- One of four posts between a robot's gear case and the ceiling plate above it.
- The gap to hold is 154 mm, from the top of the case's lid to the plate's underside.
- Below: a 15 mm lid with a 13.5 mm hole, then an M12 thread in the case, usable for 20 mm.
- Above: a 20 mm plate, with an M12 × 40 screw from the top.
- Loads on each post at peak: 535 N sideways, 1,000 N pull.
- Sideways give: 0.05 mm at most, since the robot's long arm magnifies it.
- Visible above food; no coating that can chip.
- 800 needed each year.

Sideways stiffness sets the diameter. Held at both ends, a 28 mm steel post over 154 mm has 12EI/L³ = 19 kN/mm, so 535 N moves it 0.03 mm. At 20 mm it would move 0.11 mm.

The post is turned from bright 303 bar, which machines well and needs no coating. The lower end is a 35 mm stud: 15 mm passes the lid and 20 mm fills the case's thread. The post's shoulder clamps the lid. To keep it from gaping under load takes about 11 kN of preload, or 159 N/mm² in the 9.4 mm undercut. Annealed 303 yields at about 190, which the added twist of tightening would reach, so the bar must be strain-hardened and the torque controlled.

The top has a blind M12 thread for the plate's screw. Two flats, 24 mm apart and 14 mm high, take an open-ended spanner head on a torque wrench. The 11 kN of preload takes about 30 N m; a 6 mm tommy bar in a cross hole, pushed at one end, would see over 1,200 N/mm² and bend, and it can't measure the torque. The flats start 105 mm above the lid, because a terminal box, 95 mm high with its screws, stands 9.5 mm from two of the posts and would block the spanner lower down. There they add under 2% to the sideways give, which stays at 0.03 mm.

CAD program (CadQuery, mm):

```python
"""Hanger post."""

import cadquery as cq

HOUSING_Z = 1715
HOUSING_H = 120
LID_Z, LID_T = HOUSING_Z + HOUSING_H, 15
LID_TOP = LID_Z + LID_T
HANGER_D = 28
FLATS_W, FLATS_H, FLATS_Z = 24, 14, 112  # across, height, and their middle, which clears the terminal box
ROBOT_PLATE_Z = 2004
THREAD_D, PITCH = 12, 1.75
NECK_D, NECK_H = 9.4, 4
LEAD_IN = 1
SCREW_IN = 20

HANGER_L, HANGER_STUD = ROBOT_PLATE_Z - LID_TOP, LID_T + 20

stud = (
    cq.Workplane("XY", origin=(0, 0, -HANGER_STUD))
    .circle(THREAD_D / 2)
    .extrude(HANGER_STUD - NECK_H)
    .faces("<Z")
    .chamfer(LEAD_IN)
)
neck = cq.Workplane("XY").circle(NECK_D / 2).extrude(-NECK_H)

post = (
    cq.Workplane("XY")
    .circle(HANGER_D / 2)
    .extrude(HANGER_L)
    .faces("<Z or >Z")
    .chamfer(LEAD_IN)
    .union(neck)
    .union(stud)
)

# A blind thread, two pitches deeper than the screw goes, drilled three more.
post = post.faces(">Z").workplane(origin=(0, 0, 0)).hole(THREAD_D, SCREW_IN + 2 * PITCH)
post = (
    post.faces(">Z")
    .workplane(origin=(0, 0, 0))
    .hole(round(THREAD_D - PITCH + 0.01, 1), SCREW_IN + 5 * PITCH)
)

# flats for a torque wrench with an open-ended head
flats = (
    cq.Workplane("XY", origin=(0, 0, FLATS_Z))
    .rarray(FLATS_W + HANGER_D, 1, 2, 1)
    .box(HANGER_D, HANGER_D, FLATS_H)
)

result = post.cut(flats)
```
